- Holds a wiper motor on the 20 mm steel tube of a linkage frame, and ties that frame to the car at one point.
- Datum: tube axis = x axis; the tube is straight from x = 14 to 237 mm.
- Motor: its face seats at z = 10 mm from below, with the shaft along z at x = 182, y = −50. Three M6 screws on a 50.8 mm circle, at 30°, 150° and 270°; shaft boss 24 mm across.
- Body bolt: passes through a rubber mount centred on (212, 39, −14), axis (0, −0.5, 0.87). The mount has a 14 mm groove between flanges of 23 and 20 mm.
- Load: 1500 N on the crank pin, about 49 mm above the motor's seat, in any direction across the shaft; 25 N m about the shaft.
- Wet and salty; 20,000 pieces yearly.

A pull 49 mm above the seat tries to roll the motor round the tube, so the bracket should hold the tube along two lines. A flat motor plate lies on top of the tube, and a web bent down by 60° lies on its flank. Both are welded, and the V between them resists the roll.

At this volume a progressive die makes it from one S355 sheet. The thickness is 3 mm, and the inner bend radius equals it. The worst pull is square to the tube and bends the plate beside it with 1500 N × 47 mm = 71 N m. Spread evenly over the full 146 mm width, that is about 320 MPa, against the 355 MPa at which S355 yields. But the shaft stands only 48 mm from the plate's near end, so only about 96 mm of that width, centred on the shaft, shares the load. That makes about 490 MPa, and the plate as drawn yields. The sheet must be 4 mm thick, which brings the same 96 mm to about 275 MPa. The inner bend radius stays 3 mm, so that the rubber mount still sits flat on the tab, and the mount's groove widens to 4 mm. Nearest the motor the stress is higher, which is still to be tested.

The plate has a 26 mm hole for the boss and three 6.6 mm screw holes. The web grows to full height only from x = 172, where the body bolt needs it, and has two pressed beads there. A tab bent square to the web carries the mount in a closed 14 mm eye. A lip at the tab's end and a 45° rim at the web's end stiffen the free edges. Zinc plating follows welding.

The part in CadQuery (millimetres):

```python
"""Motor bracket. z = 0 is the underside of the motor plate, 10 mm above the tube's axis; x and y are as in the brief."""

import math
import cadquery as cq

TUBE_D = 20
K_FACTOR = 0.38
SHEET_T, WEB_ANGLE, RIM_ANGLE, PLATE_Z = 3, 60, 45, TUBE_D / 2  # plate and web both lie on the tube
BRACKET_FROM, UPSTAND_FROM, BRACKET_TO, PLATE_TOE = 84, 172, 230, 30
WEB_LOW, WEB_HIGH, TAB_HEIGHT, RIM_W = 2, 13, 32.5, 5
BEADS_X, BEAD_FROM, BEAD_TO, BEAD_W, BEAD_H = (192, 217), 1, 23, 9, 2
TAB_MOUNT_X, TAB_MOUNT_REACH, LIP_X, LIP_REACH, LIP_W, LIP_L, LIP_BAR, TAB_SHOULDER = 212, 26.5, 214, 44, 26, 5, 3.5, 9
TAB_HOLE, TAB_BRIDGE = 14, 3  # a bridge under the mount's flange shuts its eye off from the window
MOTOR_X, MOTOR_Y = 182, -50
MOTOR_HOLE, MOTOR_PCD, MOTOR_SCREW, MOTOR_LAND = 26, 50.8, 6.6, 34


def sin(degrees):
    return math.sin(math.radians(degrees))


def cos(degrees):
    return math.cos(math.radians(degrees))


def outline(corners):
    """A closed wire from corners (x, y, radius)."""
    points = [cq.Vector(x, y) for x, y, _ in corners]
    face = cq.Face.makeFromWires(cq.Wire.makePolygon(points, close=True))
    for x, y, radius in corners:
        corner = min(face.Vertices(), key=lambda v: (v.Center() - cq.Vector(x, y)).Length)
        face = face.fillet2D(radius, [corner])
    return face.outerWire()


def allowance(angle, t):
    """The flat length of a bend whose inner radius is the thickness."""
    return math.radians(abs(angle)) * (1 + K_FACTOR) * t


def folded(sheet, t, bends):
    """Folds a flat sheet, outermost bend first. A bend (a, b, angle) begins on the line a-b and turns what lies to its left."""
    for a, b, angle in bends:
        line = cq.Plane(origin=(*a, 0), xDir=(b[0] - a[0], b[1] - a[1], 0), normal=(0, 0, 1))
        zone = cq.Workplane(line).box(math.dist(a, b), allowance(angle, t), t, centered=False)
        axis_from = cq.Vector(*a, 2 * t if angle > 0 else -t)
        axis_to = axis_from + line.xDir * (1 if angle > 0 else -1)
        roots = sheet.intersect(zone).faces(cq.selectors.DirectionMinMaxSelector(line.yDir, False)).vals()
        fixed, flange = sorted(sheet.cut(zone).solids().vals(), key=lambda solid: solid.distance(roots[0]))
        flange = flange.translate(line.yDir * -allowance(angle, t)).rotate(axis_from, axis_to, abs(angle))
        sheet = cq.Workplane(obj=fixed)
        for root in roots:
            sheet = sheet.union(cq.Solid.revolve(root, abs(angle), axis_from, axis_to))
        sheet = sheet.union(flange)
    return sheet


WEB_BEND = (TUBE_D / 2 - SHEET_T - (PLATE_Z - SHEET_T) * cos(WEB_ANGLE)) / sin(WEB_ANGLE)
WEB_ROOT = WEB_BEND + allowance(WEB_ANGLE, SHEET_T)
WEB_0 = WEB_ROOT + (PLATE_Z - SHEET_T) * sin(WEB_ANGLE) - WEB_BEND * cos(WEB_ANGLE)
TAB_BEND = WEB_0 + TAB_HEIGHT - 2 * SHEET_T
TAB_ROOT = TAB_BEND + allowance(90, SHEET_T)
TAB_0 = TAB_ROOT - TUBE_D / 2 - 2 * SHEET_T
LIP_BEND = TAB_0 + LIP_REACH - 2 * SHEET_T
LIP_FROM, LIP_TO, LIP_END = LIP_X - LIP_W / 2, LIP_X + LIP_W / 2, LIP_BEND + allowance(90, SHEET_T) + LIP_L
RELIEF = 1.8
RIM_BEND, RIM_FROM, RIM_TO = BRACKET_TO + RELIEF, WEB_ROOT + RELIEF, TAB_BEND - RELIEF
RIM_END = RIM_BEND + allowance(RIM_ANGLE, SHEET_T) + RIM_W
BRACKET_OUTLINE = [
    (BRACKET_FROM, WEB_0 + WEB_LOW, 2), (BRACKET_FROM, -PLATE_TOE, 5),
    (MOTOR_X - MOTOR_LAND / 2, MOTOR_Y - MOTOR_LAND, 15), (BRACKET_TO, MOTOR_Y - MOTOR_LAND, 30),
    (BRACKET_TO, RIM_FROM, 1.5), (RIM_END, RIM_FROM, 4.5), (RIM_END, RIM_TO, 2), (BRACKET_TO, RIM_TO, 1.5), (BRACKET_TO, TAB_ROOT + RELIEF, 5),
    (LIP_TO, LIP_BEND - RELIEF, 5), (LIP_TO, LIP_END, 3), (LIP_FROM, LIP_END, 3), (LIP_FROM, LIP_BEND - RELIEF, 1.5),
    (LIP_FROM - TAB_SHOULDER, LIP_BEND - RELIEF, 3), (UPSTAND_FROM, TAB_ROOT + RELIEF, 3), (UPSTAND_FROM, WEB_0 + WEB_HIGH, 2)]
BRACKET_BENDS = [
    ((LIP_FROM, LIP_BEND), (LIP_TO, LIP_BEND), 90),
    ((UPSTAND_FROM, TAB_BEND), (BRACKET_TO, TAB_BEND), 90),
    ((RIM_BEND, RIM_TO), (RIM_BEND, RIM_FROM), RIM_ANGLE),
    ((BRACKET_FROM, WEB_BEND), (BRACKET_TO, WEB_BEND), -WEB_ANGLE)]
MOTOR_SCREWS = [(MOTOR_X + MOTOR_PCD / 2 * cos(a), MOTOR_Y + MOTOR_PCD / 2 * sin(a)) for a in (30, 150, 270)]
BEADS = [(x, WEB_0 + (BEAD_FROM + BEAD_TO) / 2) for x in BEADS_X]
TAB_EYE = (TAB_MOUNT_X, TAB_0 + TAB_MOUNT_REACH)
WINDOW_FROM = TAB_EYE[1] + TAB_HOLE / 2 + TAB_BRIDGE
WINDOW = [(x, y, SHEET_T / 2) for x, y in ((LIP_FROM + LIP_BAR, LIP_END - LIP_BAR), (LIP_FROM + LIP_BAR, WINDOW_FROM),
                                           (LIP_TO - LIP_BAR, WINDOW_FROM), (LIP_TO - LIP_BAR, LIP_END - LIP_BAR))]

flat = (
    cq.Workplane("XY")
    .add(outline(BRACKET_OUTLINE))
    .add(outline(WINDOW))
    .toPending()
    .pushPoints([TAB_EYE]).circle(TAB_HOLE / 2)
    .pushPoints([(MOTOR_X, MOTOR_Y)]).circle(MOTOR_HOLE / 2)
    .pushPoints(MOTOR_SCREWS).circle(MOTOR_SCREW / 2)
    .extrude(SHEET_T)
)

# beads
bead = (
    cq.Workplane("XY")
    .slot2D(BEAD_TO - BEAD_FROM, BEAD_W, 90)
    .extrude(BEAD_H, taper=45)
    .faces(">Z").edges().fillet(SHEET_T)
)
for x, y in BEADS:
    flat = flat.union(bead.translate((x, y, SHEET_T))).cut(bead.translate((x, y, 0)))

result = folded(flat, SHEET_T, BRACKET_BENDS)
```
